A 2.5 mm spring-wire yarn guide folds and slides in this block on a winder's housing. Origin: the corner where the wire's shaft turns into its 11 mm tail; x inward, y back, z up. The shaft runs out along -x.

- Raised, the tail points down. Folded, it has swung 99 degrees, toward +y and 9 degrees up. Both positions must hold.
- Raised, the guide pulls out 21 mm, must click there and must not fold on the way. Yarn pulls 1 N at 107.5 mm above the shaft.
- Base: two bosses with pilots for 2.9 mm screws, tops at z = -4, at (-24, -7.6) and (-13, 10). A blade 1.5 mm thick stands under the shaft, x = -46.5 to -22.4, top z = -1.35.
- Cover: a notch 13.4 mm wide, top z = 3.7, in a wall near x = -37.

The wire arrives fully bent. 100,000 a year.

Since the wire comes finished, its channel is open downward and 2.7 mm wide: the wire is laid in from below, and the base's blade then closes it. ABS, injection-moulded, gives both the rigid frame and the springs.

At the inner end the tail swings in a frame. Folded, it rests under a ledge, and a horn keeps it from sliding out. Raised, it clicks past a pawl, a 2 mm leaf with a 0.8 mm catch.

On the way out, 1 N of yarn presses the tail's tip sideways with about 10 N. A spring would give way, so a rigid rail, 3 × 5 mm and held at both ends, takes this at some 3 MPa. Above the rail, and 0.3 mm behind its face, lies the latch, a 1.8 mm leaf that only its catch brings into play. At full travel the tail stands between two cheeks and cannot fold.

A side core parts latch from rail. Two lugs take the screws, and 17 mm ears stand behind the cover's notch.

CAD program (FreeCAD, mm):

```python
"""Guide block. About the corner of the wire's tail, which swings in the frame at the inner end and slides between the cheeks."""

import FreeCAD as App
import Part
from FreeCAD import Vector
from math import radians, sin, tan

WALL = 2
RIB = 1.5
DRAFT = 0.6
SCREW_D = 2.9
WIRE = 2.5
TAIL_L = 11
PULL_OUT = 21
WAY = WIRE / 2 + 0.1
NOSE_X, BLOCK_W, BLOCK_TOP, BLOCK_NOSE, KEEL_W, BLOCK_DEPTH = -52.5, 13, 3.5, 4, 8.5, 11.8
EAR_X, EAR_W, CHEEK_X, PARTITION_X, FRAME_Y, LEDGE_Y = -32.5, 17, 0.7 - PULL_OUT, -6.5, 15.5, 8.5
LATCH_T, LATCH_X, CATCH = 1.8, CHEEK_X + 1, 0.8  # latch and pawl are spring leaves with a catch at the tip
LATCH_Y, LATCH_Z, RAIL_Z = WAY + 0.3, -7.8, -8.8  # the latch stands back from a rigid rail under it, along which the tail's tip slides
BLOCK_SCREWS = [(-24, -7.6), (-13, 10)]
LUG_W = 7.4
FOLD = 99
LEDGE_Z = TAIL_L * sin(radians(FOLD - 90)) + WIRE / 2 * sin(radians(FOLD))  # the folded guide's tail rests under it


def prism(x0, x1, y0, y1, z0, z1, taper=DRAFT):
    """A drafted block that has the given sizes at z0; a negative taper widens it toward z1."""
    grow = -abs(z1 - z0) * tan(radians(taper))
    low, high = (0, grow) if z1 > z0 else (grow, 0)
    # a wedge narrows along y, so it is made lying down and then stood up
    wedge = Part.makeWedge(
        x0 - low, min(z0, z1), -y1 - low, -y1 - high, x0 - high,
        x1 + low, max(z0, z1), -y0 + low, -y0 + high, x1 + high,
    )
    return wedge.rotated(Vector(0, 0, 0), Vector(1, 0, 0), 90)


def polygon(points):
    """A flat face with the given corners."""
    return Part.Face(Part.makePolygon(points + points[:1]))


def leaf(outline, z0, z1):
    """A drafted block that has the given counterclockwise outline at z0 and narrows toward z1."""
    inset = abs(z1 - z0) * tan(radians(DRAFT))
    start = [Vector(x, y, z0) for x, y in outline]
    end = []
    for before, point, after in zip(start[-1:] + start[:-1], start, start[1:] + start[:1]):
        a, b = (point - before).normalize(), (after - point).normalize()
        inward = Vector(0, 0, 1).cross(a + b) * (inset / (1 + a.dot(b)))
        end.append(point + inward + Vector(0, 0, z1 - z0))
    sides = [
        polygon(list(corners))
        for corners in zip(start, start[1:] + start[:1], end[1:] + end[:1], end)
    ]
    return Part.Solid(Part.Shell([polygon(start), polygon(end)] + sides))


def block_wall(x0, x1, y0, y1, top=BLOCK_TOP):
    """Drafted up and down from the underside of the guide block's nose."""
    return prism(x0, x1, y0, y1, -BLOCK_NOSE, -BLOCK_DEPTH).fuse(prism(x0, x1, y0, y1, -BLOCK_NOSE, top))


def wire_room():
    """The wire's channel and the room in which its tail swings. Open downward, so that the finished wire is laid in."""
    x = NOSE_X - 1
    right, crown, left = Vector(x, WAY, 0), Vector(x, 0, WAY), Vector(x, -WAY, 0)
    outline = Part.Wire([Part.Arc(right, crown, left).toShape(), Part.LineSegment(left, right).toShape()])
    channel = Part.Face(outline).extrude(Vector(1 - NOSE_X, 0, 0))
    return prism(NOSE_X - 1, 0, -WAY, WAY, 0, -BLOCK_DEPTH, -DRAFT).multiFuse([
        channel,
        prism(NOSE_X + WALL + 0.5, EAR_X - 1, RIB - KEEL_W / 2, KEEL_W / 2 - RIB, WAY + 0.2, -BLOCK_DEPTH, -DRAFT),
        prism(-WIRE / 2, WIRE / 2, -WAY, FRAME_Y + 0.1, LEDGE_Z, -BLOCK_DEPTH, -DRAFT),
    ])


def latch_room(end=FRAME_Y + 2 * WALL):
    """Over the rail and out through the back of the frame: the way of the side core that parts the latch from the rail."""
    grow = (end - WAY) * tan(radians(DRAFT))
    x0, x1 = CHEEK_X - 0.1, PARTITION_X + 0.1
    return Part.makeWedge(
        x0, WAY, RAIL_Z, RAIL_Z - grow, x0 - grow,
        x1, end, -BLOCK_NOSE, -BLOCK_NOSE, x1 + grow,
    )


outer, side, lug = WAY + WALL, FRAME_Y + WALL, WALL - BLOCK_NOSE

# keel with a sloping front, and the nose over it
keel_x = NOSE_X + WALL
toe_x = keel_x + (BLOCK_DEPTH - BLOCK_NOSE) * tan(radians(DRAFT)) + 3
slope = polygon([
    Vector(toe_x, -KEEL_W, -BLOCK_DEPTH),
    Vector(keel_x, -KEEL_W, -BLOCK_NOSE - 0.1),
    Vector(NOSE_X, -KEEL_W, -BLOCK_NOSE - 0.1),
    Vector(NOSE_X, -KEEL_W, -BLOCK_DEPTH - 1),
    Vector(toe_x, -KEEL_W, -BLOCK_DEPTH - 1),
]).extrude(Vector(0, 2 * KEEL_W, 0))
nose = prism(NOSE_X, EAR_X + 1, -BLOCK_W / 2, BLOCK_W / 2, -BLOCK_NOSE, BLOCK_TOP)
top_edges = [
    edge for edge in nose.Edges
    if edge.BoundBox.ZMin > BLOCK_TOP - 0.1 and edge.BoundBox.YLength < 0.1
]
nose = nose.makeFillet(1, top_edges)
block = prism(keel_x, CHEEK_X, -KEEL_W / 2, KEEL_W / 2, -BLOCK_NOSE, -BLOCK_DEPTH).cut(slope).fuse(nose)

# cheeks, ears behind the cover's notch, frame, ledge and lugs
for part in (
    prism(EAR_X, CHEEK_X, -KEEL_W / 2, KEEL_W / 2, -BLOCK_NOSE, BLOCK_TOP),
    block_wall(EAR_X, EAR_X + WALL, -EAR_W / 2, EAR_W / 2, 0),
    block_wall(CHEEK_X - WALL, outer, -outer, 0.2 - WAY),
    block_wall(CHEEK_X - WALL, outer, FRAME_Y, side),
):
    block = block.fuse(part).removeSplitter()
for x0, x1 in ((CHEEK_X - WALL, CHEEK_X), (PARTITION_X, PARTITION_X + WALL), (WAY - 0.3, outer)):
    block = block.fuse(block_wall(x0, x1, -outer, side)).removeSplitter()
block = block.fuse(prism(-WIRE / 2, outer - 0.5, LEDGE_Y, side - 0.5, LEDGE_Z, LEDGE_Z + WALL))
(_, front), (_, back) = BLOCK_SCREWS
block = block.fuse(prism(CHEEK_X - LUG_W, CHEEK_X, front - LUG_W / 2, -outer, -BLOCK_NOSE, lug))
block = block.fuse(prism(CHEEK_X - 1, PARTITION_X + 1, back - LUG_W / 2, side - 1, -BLOCK_NOSE, lug))
block = block.removeSplitter()
for x, y in BLOCK_SCREWS:
    block = block.cut(Part.makeCylinder((SCREW_D + 0.4) / 2, BLOCK_DEPTH, Vector(x, y, -BLOCK_DEPTH)))
block = block.fuse(prism(CHEEK_X - 1, PARTITION_X + 1, WAY, back - LUG_W / 2, RAIL_Z, -BLOCK_DEPTH))  # the rail keeps the guide from folding part-way out
block = block.removeSplitter().cut(wire_room().removeSplitter()).cut(latch_room())

# the pawl holds the raised guide upright, and the latch keeps it pulled out
crest = WAY - CATCH
pawl = leaf([
    (-WAY, side - 1), (-outer, side - 1), (-outer, WAY), (-crest - 0.2, WAY),
    (-crest, WAY + 0.2), (-crest, WAY + 0.6), (-WAY, WAY + 3),
], -BLOCK_NOSE, -BLOCK_DEPTH)
latch = leaf([
    (PARTITION_X + 1, WAY + 0.1), (PARTITION_X + 1, LATCH_Y + LATCH_T), (LATCH_X, LATCH_Y + LATCH_T),
    (LATCH_X, crest + 0.2), (LATCH_X + 0.2, crest), (LATCH_X + 0.6, crest),
    (LATCH_X + 3, LATCH_Y), (PARTITION_X - 0.5, LATCH_Y), (PARTITION_X, WAY + 0.1),
], LATCH_Z, -BLOCK_NOSE)
block = block.fuse(pawl).fuse(latch)
block = block.fuse(prism(-outer, -WAY, WAY + 3, LEDGE_Y - 1, -BLOCK_NOSE, WALL))  # a horn on the pawl keeps the folded guide from sliding out

result = block.removeSplitter()
Part.show(result)
```
